We need the shell of a horizontal oil cooler for a refrigeration compressor package, 60 a year. Oil flows through it around 109 tubes of 19.05 mm, in which ammonia boils. The tubes fill a circle of 288 mm and must offer about 12 m² between the two tubesheets. These are steel discs of 334 mm, one on each end of the shell.

Measured from the front end, the connections are:
- drain boss, 50 mm across, at 100 mm, straight down;
- oil outlet, 88.9 mm pipe, at 140 mm, straight up;
- oil inlet, 60.3 mm pipe, at 1,680 mm, 45° below the horizontal on the separator's side.

The oil side is never opened and must hold 20.7 bar. Our everyday mills take work up to 60 kg; heavier pieces go to the large machines.

The tube surface sets the length: 12 m² / (109 × π × 0.01905 m) is 1.84 m. I make the shell 1,830 mm, which gives 11.9 m² and leaves about 120 mm behind the oil inlet's opening.

P355 pipe of 324 × 6.5 mm is sawn to length, which saves rolling and welding a long seam. Its 311 mm bore leaves 11.5 mm around the tubes; the next smaller pipe, 273 mm, would not hold them. The tubesheets stand out 5 mm all round, a ledge for the weld.

At 20.7 bar the plain wall sees 2.07 × 324 / (2 × 6.5) = 52 MPa. The edges of the openings see more, so they need a code calculation and a pressure test.

Each opening is 0.4 mm larger than its pipe or boss, so that these slip in for welding. The shell weighs about 93 kg, too much for the everyday mills, so the openings are bored on a large machine.

CAD program (OpenSCAD, mm):

```openscad
// Cooler shell. Its axis is Y, with the front end at Y = 300; Z points up, and -X toward the separator.

$fn = 360;
eps = 0.1;

DN50_D = 60.3;
DN80_D = 88.9;
DN300_D = 324;
DN300_WALL = 6.5;
WELD_GAP = 0.4;
BOSS_D = 50;
COOLER_Y = [300, 2130];
COOLER_OUTLET_Y = 440;
COOLER_INLET_Y = 1980;
COOLER_DRAIN_Y = 400;
HOLE_DEPTH = 20;

// diameter, Y (300 more than the distance from the front end), angle about Y from +Z
cooler_shell_holes = [
    [DN80_D, COOLER_OUTLET_Y, 0],
    [DN50_D, COOLER_INLET_Y, 225],
    [BOSS_D, COOLER_DRAIN_Y, 180]
];

// A round bar along Y
module rod(d, from, to) {
    translate([0, from, 0])
        rotate([-90, 0, 0])
            cylinder(d = d, h = to - from);
}

// A radial cutter that enters through the outside of the shell
module shell_hole(d, y, angle) {
    translate([0, y, 0])
        rotate([0, angle, 0])
            translate([0, 0, DN300_D / 2 - HOLE_DEPTH])
                cylinder(d = d, h = HOLE_DEPTH + eps);
}

module cooler_shell() {
    difference() {
        rod(DN300_D, COOLER_Y[0], COOLER_Y[1]);
        rod(DN300_D - 2 * DN300_WALL, COOLER_Y[0] - eps, COOLER_Y[1] + eps);
        for (hole = cooler_shell_holes)
            shell_hole(hole[0] + WELD_GAP, hole[1], hole[2]);
    }
}

cooler_shell();
```
